Staff free the brakes of a parked indoor robot by pulling a knob low on its back, and this bracket holds the knob's barrel. The barrel has an M16 × 1 thread, a 20 mm flange and a nut 19 mm across flats. Its axis is level, points to the back and lies 40 mm above the top of the chassis plate. The flange seats on an upright face 12 mm behind the plate's rear edge. The plate has two M4 threads in line with the barrel, 36 and 48 mm ahead of that face. A hand may pull or push with 100 N. One goes into each robot, 600 a year.

A single bend joins the two seats, so the bracket is laser cut from 3 mm S235 steel, bent and zinc plated.

The barrel has to sit behind the plate's edge, so the foot overhangs by 12 mm and runs forward to 55 mm, past both screws. A width of 26 mm leaves room round the nut, which is 22 mm over its corners. The 16.2 mm hole has almost 6 mm of steel above it.

A hand's 100 N acts 38.5 mm above the middle of the foot, which gives 3.9 N m. On 26 × 3 mm at the bend that is about 100 MPa. When the knob is pushed, the section through the nearer 4.5 mm hole carries it, at about 120 MPa. Both are well under the steel's 235 MPa. At 2 mm thick, the same hole would see 2.25 times as much, about 270 MPa, and the foot would bend.

The model, in build123d:

```python
"""Release bracket. From the heel of its upright, which faces the back."""

from build123d import *

CUT = Mode.SUBTRACT
PLATE_Z = 100
PLATE_T = 5
PLATE_TOP = PLATE_Z + PLATE_T
STAY_T = 3
RELEASE_AT = (102, 262, 145)
RELEASE_D = 16
RELEASE_FEET = [(0, -48), (0, -36)]


def holes(spots, diameter, depth=40):
    """Cutters for holes along z, reaching so far each way."""
    return [Pos(*spot) * Solid.make_cylinder(diameter / 2, 2 * depth, Plane.XY.offset(-depth)) for spot in spots]


def bent(points, thickness):
    """The section of bent sheet whose middle line runs through the points; its inside radius is one thickness."""
    points = [Vector(p) for p in points]
    ways = [(b - a).normalized() for a, b in zip(points, points[1:])]
    lefts = [Vector(-way.Y, way.X) for way in (ways[0], *ways, ways[-1])]
    mitres = [(a + b) * (thickness / 2 / (1 + a.dot(b))) for a, b in zip(lefts, lefts[1:])]
    with BuildSketch() as section:
        Polygon(*(p - m for p, m in zip(points, mitres)), *[p + m for p, m in zip(points, mitres)][::-1], align=None)
        for point, mitre, a, b in zip(points[1:], mitres[1:], ways, ways[1:]):
            inward = mitre if a.cross(b).Z > 0 else -mitre
            fillet(section.vertices().sort_by_distance(point + inward)[0], thickness)
            fillet(section.vertices().sort_by_distance(point - inward)[0], 2 * thickness)
    return section.sketch


height = RELEASE_AT[2] - PLATE_TOP
with BuildPart() as bracket:
    extrude(Plane.YZ * bent([(RELEASE_FEET[0][1] - 7, STAY_T / 2), (-STAY_T / 2, STAY_T / 2), (-STAY_T / 2, height + 14)], STAY_T), amount=13, both=True)
    add([*holes(RELEASE_FEET, 4.5, 5), Plane.XZ * holes([(0, height)], RELEASE_D + 0.2, 5)[0]], mode=CUT)

result = bracket.part
```
